The top of a drop-out fuse holder needs a closure that also serves as its upper contact, for 100 A. The crew unscrews it with a spanner to fit each new link.

Take the holder's upper end face as datum.
- Holder: M22 × 1.5 outside thread, 19 mm long, with a shoulder 22 mm below the face.
- Link: its button, 19 mm across and 2 mm thick, lies on the face and must be clamped there.
- Contact leaf: a sprung trough presses down with 110 N. Its floor is 6.6 mm wide, 14.3 mm above the face, with flanks at 45°. Their crests come down to 9.5 mm above the face, 9.3 mm off the axis. The closure slides over them at every opening.
- Rubber saddle: radius 16.1 mm, from 4 to 20 mm below the face.

Arc gas may leave only by the holder's lower end. Make 3,000 a year, for outdoor use from -30 to +70 °C.

Hexagon bar in free-cutting brass, 27 mm across flats, gives the spanner its grip with no milling; everything else is turned. The corners measure 31.2 mm across, so the cap fits the 32.2 mm saddle at any angle.

The nose is a dome of 10 mm radius. It touches the 45° flanks 7.1 mm off the axis, whichever way the cap is screwed round. The dome stands 5.5 mm high, which keeps the flat face behind it 1.5 mm clear of the trough's crests. Dome and inner floor are silvered, because the current passes through both.

The thread engages for 18 mm, with a 3 mm relief at its inner end. With the button clamped, the cap's rim is still 3 mm short of the holder's shoulder, so tightening always loads the button.

The end is solid, 11.5 mm thick on the axis, and vents no gas. A shallow groove runs round the 26.5 mm nose.

CAD program (OpenSCAD, mm):

```openscad
// Cap. The origin is the dome's tip, 13.5 mm above the holder's upper end face
// with the button clamped; x runs down the holder, towards the cap's open end.

$fn = 96;

eps = 0.01;

CAP_D = 26.5;
CAP_L = 32.5;
DOME_R = 10;
DOME_H = 5.5;
CAP_EDGE = 1;
CAP_FLOOR = 11.5;
CAP_FLATS = 27;  // the hexagon takes a 27 spanner
CAP_HEX_X = 18;
THREAD_D = 22;
RELIEF_L = 3;
CAP_RELIEF_D = 22.6;
CAP_GROOVE_X = 7.5;
CAP_GROOVE_W = 1.5;
CAP_GROOVE_D = 25.3;

// A round along the cap's axis.
module rod(d, start, end) {
    translate([0, 0, start])
        cylinder(d = d, h = end - start);
}

module hexagon(flats, height) {
    r = 0.58 * flats;
    c = 0.06 * flats;
    intersection() {
        cylinder(r = flats / 2 / cos(30), h = height, $fn = 6);
        rotate_extrude()
            polygon([[0, 0], [r - c, 0], [r, c], [r, height - c], [r - c, height], [0, height]]);
    }
}

// Half section of the round body: radius along x, cap axis along y.
module body_profile() {
    // dome
    intersection() {
        translate([0, DOME_R]) circle(DOME_R);
        square([DOME_R, DOME_H + eps]);
    }
    difference() {
        // barrel with its rounded edge
        hull() {
            translate([CAP_D / 2 - CAP_EDGE, DOME_H + CAP_EDGE])
                circle(CAP_EDGE);
            translate([0, DOME_H])
                square([CAP_D / 2 - CAP_EDGE, CAP_EDGE]);
            translate([0, DOME_H + CAP_EDGE])
                square([CAP_D / 2, CAP_HEX_X + eps - DOME_H - CAP_EDGE]);
        }
        // groove
        translate([CAP_GROOVE_D / 2, CAP_GROOVE_X])
            square([CAP_D - CAP_GROOVE_D, CAP_GROOVE_W]);
    }
}

module cap() {
    difference() {
        union() {
            rotate_extrude() body_profile();
            translate([0, 0, CAP_HEX_X])
                hexagon(CAP_FLATS, CAP_L - CAP_HEX_X);
        }
        rod(THREAD_D, CAP_FLOOR, CAP_L + eps);
        rod(CAP_RELIEF_D, CAP_FLOOR, CAP_FLOOR + RELIEF_L);
    }
}

// The cap's axis lies along x.
rotate([90, 0, 90]) cap();
```
